- Upper half of a desk control box; 2,000 a year, indoors.
- Datum: panel centre, outer face z = 0.
- Lower half: 168 × 146 mm, 7 mm corners, meets at z = −15; screws at (±74, −62) and (±74, 63).
- Round keys, 7.4 mm: x = −42 and 62 at y = 52, 40, 21, 9, −10, −22; (24, 52), (24, 40), (−17, 23), (8, 23), (±21, 4); eleven at 11.8 pitch, y = −45.
- Bar keys: 19 × 10 at (0, −17); 14 × 8 at (±20, −31).
- Digits 12.6 × 19, 8 tall: x = −59 and 45 at y = 46, 15, −16; x = −17.2, −4, 9.2 at y = 46.
- Lamps: eleven at 11.8 pitch, y = −55; (−17, 31.6), (8, 31.6), (0, −7), (20, −20); five at 6 pitch, y = 4.
- Board 158 × 136, top at z = −8.9; rubber key mat between.
- Cover film 152 × 132 × 0.5.

About sixty openings, all facing one way, are what moulding does well: they come straight out of the tool with no drilling. ABS is stiff enough at 2.5 mm, and also at the 2 mm left under the film, where the board screwed behind the panel takes most of the push on a key. It bonds to the film's adhesive.

Every key and digit opening is 0.35 mm larger all round than what stands in it. The landing-point keys then have 8.1 mm holes at 11.8 mm pitch, with 3.7 mm of panel between them.

The board hangs from this half, so keys, digits and openings share one datum. Bosses 6.4 mm long set its height, which brings the digits up into their windows, 0.4 mm below the film's seat. Nine small screws hold it. Several stand among the keys, so the board does not sag when pressed.

Six 3 mm pegs locate the rubber mat. A recess 0.5 mm deep takes the film flush, so its edge cannot be picked up. The outer edge is rounded at 4 mm for the hand.

The part in CadQuery (millimetres):

```python
"""Control top."""

import math
import cadquery as cq

WALL = 2.5
DRAFT = 0.6
SHOW_DRAFT = 1
PILOT = 2.3
BOSS_D = 5.9
SMALL_PILOT = 1.75
PEG_D = 3
BOARD_T = 1.6
FILM_T = 0.5
BOX_W = 168
BOX_D = 146
BOX_SPLIT = -15
KEYBOARD_Z = -10.5
BOX_SCREWS = [(x, y) for x in (-74, 74) for y in (-62, 63)]
KEYBOARD_SCREWS = [(-74, -32), (74, -32), (-30, 62), (34, 62), (-31, 15), (31, 15), (-38, -33), (38, -33), (0, -63)]
DIGITS = [(x, y) for x in (-59, 45) for y in (46, 15, -16)] + [(-4 + 13.2 * k, 46) for k in (-1, 0, 1)]
DIGIT_W = 12.6
DIGIT_H = 19
SPOTS = [11.8 * k for k in range(-5, 6)]  # the eleven landing points
ROUND_KEYS = [(x, y + dy) for x in (-42, 62) for y in (46, 15, -16) for dy in (6, -6)] + [(24, 52), (24, 40), (-17, 23), (8, 23), (-21, 4), (21, 4)] + [(x, -45) for x in SPOTS]
BAR_KEYS = [(0, -17, 19, 10), (-20, -31, 14, 8), (20, -31, 14, 8)]  # x, y, width, height
KEY_D, BAR_KEY_R, KEY_PLAY, LAMP_D, OVERLAY_W, OVERLAY_H, OVERLAY_R = 7.4, 1.5, 0.35, 3, 152, 132, 3
LAMPS = [(x, -55) for x in SPOTS] + [(-17, 31.6), (8, 31.6), (0, -7), (20, -20)] + [(x, 4) for x in (-12, -6, 0, 6, 12)]
MAT_PEGS = [(-31, -10), (31, -10), (-31, 40), (33, 31), (-70, -45), (70, -45)]


def lean(depth, draft=DRAFT):
    """How far a drafted wall moves over a depth."""
    return abs(depth) * math.tan(math.radians(draft))


def level(z):
    return cq.Workplane("XY", origin=(0, 0, z))


def rounded_rect(width, height, radius):
    return cq.Sketch().rect(width, height).vertices().fillet(radius)


def box_outline(inset=0):
    return rounded_rect(BOX_W - 2 * inset, BOX_D - 2 * inset, 7 - inset)


def overlay_outline(inset=0):
    return rounded_rect(OVERLAY_W - 2 * inset, OVERLAY_H - 2 * inset, OVERLAY_R - inset)


def bosses(body, points, root, tip, pilot=PILOT):
    """Screw bosses hanging from root to tip, cored for a thread-forming screw."""
    height = root - tip
    posts = (
        level(root + 0.5)
        .pushPoints(points)
        .circle(BOSS_D / 2 + lean(height))
        .extrude(-(height + 0.5), taper=DRAFT)
    )
    cores = (
        level(tip)
        .pushPoints(points)
        .circle(pilot / 2)
        .extrude(min(height + 0.3, 22), taper=DRAFT)
    )
    return body.union(posts).cut(cores)


board = KEYBOARD_Z + BOARD_T

top = (
    level(BOX_SPLIT)
    .placeSketch(box_outline())
    .extrude(-BOX_SPLIT, taper=SHOW_DRAFT)
    .faces(">Z").edges().fillet(4)
)
cavity = (
    level(BOX_SPLIT)
    .placeSketch(box_outline(WALL))
    .extrude(-WALL - BOX_SPLIT, taper=SHOW_DRAFT)
    .faces(">Z").edges().fillet(1.5)
)
overlay = level(0).placeSketch(overlay_outline(-0.3)).extrude(-FILM_T, taper=5)
top = top.cut(cavity).cut(overlay)

top = bosses(top, KEYBOARD_SCREWS, -WALL, board, SMALL_PILOT)
top = bosses(top, BOX_SCREWS, -WALL, board)
top = top.union(level(-WALL - 2.5).pushPoints(MAT_PEGS).circle(PEG_D / 2).extrude(3))

# windows for the keys, digits and lamps
top = top.cut(level(-WALL).pushPoints(ROUND_KEYS).circle(KEY_D / 2 + KEY_PLAY).extrude(WALL))
for x, y, width, height in BAR_KEYS:
    top = top.cut(
        level(-WALL)
        .moveTo(x, y)
        .rect(width + 2 * KEY_PLAY, height + 2 * KEY_PLAY)
        .extrude(WALL)
        .edges("|Z").fillet(BAR_KEY_R + KEY_PLAY)
    )
digit_windows = (
    cq.Sketch()
    .push(DIGITS)
    .rect(DIGIT_W + 2 * KEY_PLAY, DIGIT_H + 2 * KEY_PLAY)
    .clean()
)
top = top.cut(level(-WALL).placeSketch(digit_windows).extrude(WALL))
top = top.cut(level(-WALL).pushPoints(LAMPS).circle(LAMP_D / 2).extrude(WALL))

result = top
```
